This front cover closes the base of a 250 A, 400 V breaker at z 50 and stands in a 108 x 103 mm door cut-out; x runs across and y lineward from the centre, z from the panel, and 60,000 are needed a year. The base measures 107 x 165 mm, with M4 threads at (±17.5, ±71.4) and M3 at (±48.7, ±55.5) under 6 mm collars 8 mm high, and fitters must reach panel screws at (±17.5, ±63) on 7.9 mm posts up to z 64 and M8 bolts with 16 mm washers at x 0 and ±35, y ±72.5. A handle 13.6 mm wide, and 7.4 mm deep at radius 55.4, swings 4° loadward to 26° lineward about y -1.5, z 46, its 19 mm skirt of radius 45.5 and 33 mm flanges of radius 42.6 covering live parts, beside a 6.5 mm trip button at (-43, -13.3), lamps at x 40, y 9.5 to 19.5, and a 73.2 x 16.8 mm lid at (11.3, -38.5), while arc pressure lifts an inner roof at z 52.5. On this roof 2 mm walls at x ±20.5 rise almost to the cover's ceiling, slotted for a trip bar at y -26.5, z 62.

The cover must insulate, stand arc heat and let the fitter reach every screw. I compression mould it in BMC, a glass-filled thermoset that doesn't melt, with most deep walls drafted 0.5°.

- **Face:** it lies at z 90.5 over a 3 mm wall, which thins to 1.3 mm where the label recesses pass over the handle's flanges. The raised part is at most 105.5 x 100.7 mm, so it enters the door cut-out.
- **Handle:** the skirt's top reaches 46 + 45.5 = 91.5, above the face. An arched boss therefore rises to 95.5 round the slot. The slot is 14 mm wide, which leaves 0.2 mm beside the handle and overlaps the skirt by 2.5 mm on each side. The handle sets its line end: at 26° lineward the handle reaches y = -1.5 + 55.4 sin 26° + 3.7 cos 26° = 26.1 at the boss's top, so a slot that ended there would touch it. The slot therefore ends at y 26.4, which leaves 0.3 mm; the skirt still covers it, as it reaches y 27.1 at 4° loadward.
- **Screws:** each oval well, 8.8 mm wide, serves one panel screw and one M4 cover screw.
- **Terminals:** the openings narrow from 18 to 17.4 mm and still pass the washers.
- **Pressure:** three ribs at the line end stop 0.2 mm above the inner roof and back it.

CAD program (FreeCAD, mm):

```python
"""Cover."""

import FreeCAD as App
import Part
from FreeCAD import Vector
import math

WIDTH, LENGTH, DRAFT = 107, 165, 0.5
JOINT = 50
SHOULDER = 84
FACE = 90.5
WALL = 3
CEILING, FACE_Y = FACE - WALL, 50
PITCH = 35
POLES, SIDES = (-PITCH, 0, PITCH), (-1, 1)
CORNERS = [(i, j) for i in SIDES for j in SIDES]
MOUNTS = [(i * PITCH / 2, j * 63) for i, j in CORNERS]  # M4 panel screws on 35 x 126
WELL_SCREWS = [(i * PITCH / 2, j * 71.4) for i, j in CORNERS]
EDGE_SCREWS = [(i * 48.7, j * 55.5) for i, j in CORNERS]
WELL_D = 8.8
WELL_SEAT = 74
EDGE_SEAT = 77
COLLAR_D = 6
COLLAR_H = 8
OPENING_W, OPENING_Y = 18, 63.5
LEAD_SLOTS, LEAD_SLOT_H, SHUT_OFF = ((-23, 3.5), (0, 19), (23, 3.5)), 4, 3.5  # blanked accessory lead-outs: y, length
ROOM_X, ROOM_Y = 49.7, 60.5  # inside of the cover
LABEL_X, LABEL_Y, LABEL_T = (14, 46), (-27.5, 30.5), 0.2
BUTTON, BUTTON_D, BUTTON_GUIDE = (-43, -13.3), 6.5, 80
LAMPS = [(40, 9.5 + 5 * i) for i in range(3)]
WINDOW, WINDOW_L, WINDOW_W = (11.3, -38.5), 73.4, 17
SLOT_W, SLOT_Y, SLOT_WAIST, SILL = 14, (-9.4, 26.4), 91.6, 28
BOSS_X, BOSS_Y, BOSS_H, BOSS_R, FLANK_H = 11.2, (-29.5, 30.7), 5, 250, 2
HOOK_W = 3
HOOK_L = 6.5
HOOK_Y = 4.8
LEVER = (-1.5, 46)
TRIP_BAR = (-26.5, 62)
BAY_X = 19.5
SKIRT_R = 45.5
SKIRT_W = 19
FLANGE_R = 42.6
FLANGE_W = 33
FINGER_R = 8.4
DECK_TOP = JOINT + 2.5


def outline(plan, z, inset=0):
    """The wire at height z of a plan: square corners (x, y, radius), counterclockwise."""
    points = [Vector(x, y, z) for x, y, _ in plan]
    count = len(points)
    corners = []
    for k, p in enumerate(points):
        u = (p - points[k - 1]).normalize()
        v = (points[(k + 1) % count] - p).normalize()
        turn = u.cross(v).z  # 1 at outer corners, -1 at inner ones
        r = plan[k][2]
        if r:
            r -= turn * inset
        p = p + (v - u) * (turn * inset)
        corners.append((p - u * r, p + (v - u) * (r * (1 - math.sqrt(0.5))), p + v * r, r))
    edges = []
    for k, (start, middle, end, r) in enumerate(corners):
        if r:
            edges.append(Part.Arc(start, middle, end).toShape())
        edges.append(Part.LineSegment(end, corners[(k + 1) % count][0]).toShape())
    return Part.Wire(edges)


def rect(x0, x1, y0, y1, r=0):
    (x0, x1), (y0, y1) = sorted((x0, x1)), sorted((y0, y1))
    return [(x0, y0, r), (x1, y0, r), (x1, y1, r), (x0, y1, r)]


def pad(w, h, at=(0, 0), r=0):
    return rect(at[0] - w / 2, at[0] + w / 2, at[1] - h / 2, at[1] + h / 2, r)


def taper(start, end, angle=DRAFT):
    return abs(end - start) * math.tan(math.radians(angle))


def prism(plan, start, end):
    return Part.Face(outline(plan, start)).extrude(Vector(0, 0, end - start))


def drafted(plan, start, end, angle=DRAFT):
    """Extrudes a plan that narrows from start to end, as a mould needs it."""
    return Part.makeLoft([outline(plan, start), outline(plan, end, taper(start, end, angle))], True, True)


def discs(d, centres, start, end):
    return [Part.makeCylinder(d / 2, end - start, Vector(x, y, start)) for x, y in centres]


def drafted_discs(d, centres, start, end):
    return [Part.makeCone(d / 2, d / 2 - taper(start, end), abs(end - start), Vector(x, y, start), Vector(0, 0, end - start))
            for x, y in centres]


def drafted_slot(a, b, d, start, end):
    """A slot with its end arcs centred on a and b."""
    sections = []
    for z, r in ((start, d / 2), (end, d / 2 - taper(start, end))):
        p, q = Vector(*a, z), Vector(*b, z)
        u = (q - p).normalize()
        n = Vector(-u.y, u.x, 0) * r
        sections.append(Part.Wire([
            Part.LineSegment(p - n, q - n).toShape(),
            Part.Arc(q - n, q + u * r, q + n).toShape(),
            Part.LineSegment(q + n, p + n).toShape(),
            Part.Arc(p + n, p - u * r, p - n).toShape(),
        ]))
    return Part.makeLoft(sections, True, True)


def barrel(r, y, z, w):
    """A cylinder along X, from -w to w, with its seam at the bottom."""
    return Part.makeCylinder(r, 2 * w, Vector(w, y, z), Vector(-1, 0, 0))


def case_block(bottom, top):
    """The outside that base and cover share, with its corner notches and phase barrier grooves."""
    block = drafted(pad(WIDTH, LENGTH), 0, top)
    cuts = []
    for i, j in CORNERS:
        cuts.append(drafted(rect(i * 49.8, i * WIDTH, j * 76.8, j * LENGTH, 2), FACE, -1))
        x = i * PITCH / 2
        cuts.append(drafted(rect(x - 3.3, x + 3.3, j * 77.5, j * 80.6), FACE, -1))
        cuts.append(drafted(rect(x - 2.6, x + 2.6, j * 78, j * LENGTH), FACE, -1))
    below = Part.makeBox(2 * WIDTH, 2 * LENGTH, bottom + 2, Vector(-WIDTH, -LENGTH, -2))
    return block.cut(cuts).cut(below)


def room_plan():
    """The inside of the cover, stepped round its screw bosses."""
    quarter = [(ROOM_X, 50.6), (44.3, 50.6), (44.3, ROOM_Y), (23.7, ROOM_Y),
               (23.7, 56.9), (11.3, 56.9), (11.3, ROOM_Y)]
    half = quarter + [(-x, y) for x, y in quarter[::-1]]
    return [(x, y, 1) for x, y in half + [(-x, -y) for x, y in half]]


def label_plan(side):
    (x0, x1), (y0, y1) = LABEL_X, LABEL_Y
    inner, outer = side * x0, side * x1
    return [(inner, y0, 0), (outer, y0, 2), (outer, y1, 2), (inner, y1, 0)][::side]


def lip_plan(x, j):
    """A U round the inner end of a terminal opening."""
    half = [(9.8, 61.9, 0), (9.8, OPENING_Y + 0.3, 0), (11.2, OPENING_Y + 0.3, 0), (11.2, 71, 0),
            (OPENING_W / 2, 71, 0), (OPENING_W / 2, OPENING_Y, 2.2)]
    whole = half + [(-dx, y, r) for dx, y, r in half[::-1]]
    return [(x + dx, j * y, r) for dx, y, r in whole][::j]


# the arched boss round the handle; its flanks slope down to the labels
boss = drafted(rect(-BOSS_X, BOSS_X, *BOSS_Y), FACE, FACE + BOSS_H + 1, angle=12)
boss = boss.common(barrel(BOSS_R, sum(BOSS_Y) / 2, FACE + BOSS_H - BOSS_R, WIDTH))
foot, ridge = LABEL_X[0] - 0.2, BOSS_X - 0.5
flanks = Part.makeLoft([outline(rect(-foot, foot, *BOSS_Y), FACE),
                        outline(rect(-ridge, ridge, BOSS_Y[0] + 1, BOSS_Y[1] - 1), FACE + FLANK_H)], True, False)
surround = boss.fuse(flanks).removeSplitter()

cover = case_block(JOINT, FACE)
cover = cover.cut([drafted(rect(-WIDTH, WIDTH, j * FACE_Y, j * LENGTH), FACE, SHOULDER, angle=3) for j in SIDES])
cover = cover.removeSplitter()
cover = cover.makeFillet(0.7, [e for e in cover.Edges if abs(e.CenterOfMass.z - FACE) < 0.01])
cover = cover.fuse(surround).removeSplitter()

cuts, adds = [], []
for x, j in [(x, j) for x in POLES for j in SIDES]:  # terminal openings, with lips that lap into the base
    cuts.append(drafted(rect(x - OPENING_W / 2, x + OPENING_W / 2, j * OPENING_Y, j * LENGTH, 2.2), SHOULDER, JOINT))
    cuts.append(drafted(pad(OPENING_W + 1, 1.4, (x, j * 80.2)), SHOULDER, JOINT))  # grooves for a terminal shield
    adds.append(drafted(lip_plan(x, j), JOINT, JOINT - 5))
for (x, y), (_, screw_y) in zip(MOUNTS, WELL_SCREWS):
    cuts.append(drafted_slot((x, y), (x, screw_y), WELL_D, SHOULDER, JOINT))
    adds.append(drafted(pad(WELL_D + 1, WELL_D + 1, (x, screw_y + math.copysign(0.7, y))), JOINT, WELL_SEAT))
for (x, y), (i, _) in zip(EDGE_SCREWS, CORNERS):
    cuts.append(drafted_slot((x, y), (x + i * 10, y), 6.4, SHOULDER, EDGE_SEAT))
cover = cover.cut(cuts).fuse(adds).removeSplitter()
shoulders = [e for e in cover.Edges
             if abs(e.CenterOfMass.z - SHOULDER) < 0.01 and abs(e.CenterOfMass.y) > FACE_Y + 2]
cover = cover.makeFillet(0.4, shoulders)

cover = cover.cut(drafted_discs(5, WELL_SCREWS, JOINT, WELL_SEAT))
cover = cover.cut(drafted_discs(COLLAR_D + 0.25, EDGE_SCREWS, JOINT, JOINT + COLLAR_H + 0.3))
cover = cover.cut(drafted_discs(3.9, EDGE_SCREWS, JOINT, EDGE_SEAT))
cover = cover.cut(drafted(room_plan(), JOINT, SHOULDER - WALL))
cover = cover.cut(drafted(pad(2 * ROOM_X - 0.8, 2 * FACE_Y - 4.8, r=1), SHOULDER - WALL, CEILING))
# ribs back the inner cover against the arc's pressure
cover = cover.fuse([drafted(rect(x - 1.2, x + 1.2, FACE_Y - 2, ROOM_Y + 0.5), SHOULDER - WALL, DECK_TOP + 0.2) for x in POLES])
cover = cover.cut([drafted(pad(WIDTH, length, (0, y)), JOINT, JOINT + LEAD_SLOT_H, angle=SHUT_OFF) for y, length in LEAD_SLOTS])
cover = cover.fuse(drafted(pad(SKIRT_W, 5, (0, SLOT_Y[1] + 2)), CEILING, CEILING - 8))  # narrows the gap over the skirt
cover = cover.removeSplitter()
for r, w in ((SKIRT_R, SKIRT_W), (FLANGE_R, FLANGE_W)):
    shroud = barrel(r + 0.3, *LEVER, w)
    cover = cover.cut(shroud.common(drafted(pad(w + 0.9, LENGTH), CEILING - 9, FACE + 5)))
tongues = (-1, -29, -11.4, 77.5), (1, -29, TRIP_BAR[0] + 5, TRIP_BAR[1] + 4), (1, TRIP_BAR[0] + 4, TRIP_BAR[0] + FINGER_R + 0.3, TRIP_BAR[1] - 1.7)
for i, y0, y1, z in tongues:  # they close the trip bar's slots in the inner roof's walls
    cover = cover.fuse(drafted(rect(i * BAY_X, i * (BAY_X + 2), y0, y1), CEILING, z))

# the handle's slot widens both ways from its waist, with a sloping sill at one end
slot = rect(-SLOT_W / 2, SLOT_W / 2, *SLOT_Y)
side = SLOT_W / 2 + taper(0, 10)
mouth = rect(-side, side, SLOT_Y[0] - taper(0, 10, SILL), SLOT_Y[1] + taper(0, 10))
cover = cover.cut(drafted(slot, SLOT_WAIST, SLOT_WAIST - 14, angle=-DRAFT))
cover = cover.cut(Part.makeLoft([outline(slot, SLOT_WAIST), outline(mouth, SLOT_WAIST + 10)], True, True))

for i in SIDES:
    cover = cover.cut(prism(label_plan(i), FACE - LABEL_T - 0.1, FACE))
    cover = cover.fuse(drafted(pad(3, HOOK_W, (WINDOW[0] + i * (WINDOW_L / 2 + 1.5), WINDOW[1] + HOOK_Y)), CEILING, CEILING - HOOK_L))  # ledges for the lid
cover = cover.fuse(drafted_discs(BUTTON_D + 3.5, [BUTTON], CEILING, BUTTON_GUIDE)).removeSplitter()
cover = cover.cut(discs(BUTTON_D + 0.3, [BUTTON], BUTTON_GUIDE, FACE))
cover = cover.cut(discs(2.6, LAMPS, CEILING, FACE))
cover = cover.cut(discs(3.8, LAMPS, CEILING, FACE - 1.5))
cover = cover.cut(prism(pad(WINDOW_L, WINDOW_W, WINDOW, 2), CEILING, FACE))
ear = (WINDOW[0] + WINDOW_L / 2 - 2.75, WINDOW[1] + WINDOW_W / 2 - 2.5)
cover = cover.cut(prism(pad(5.5, 6, ear, 1.2), CEILING, FACE))
cover = cover.cut(prism(pad(10, 2, (WINDOW[0], WINDOW[1] - WINDOW_W / 2)), FACE - 1.5, FACE))  # nail notch
cover = cover.cut(prism(pad(3, 1.4, (WINDOW[0], WINDOW[1] - WINDOW_W / 2)), CEILING, FACE))  # clears the lid's gate

result = cover.removeSplitter()
Part.show(result)
```
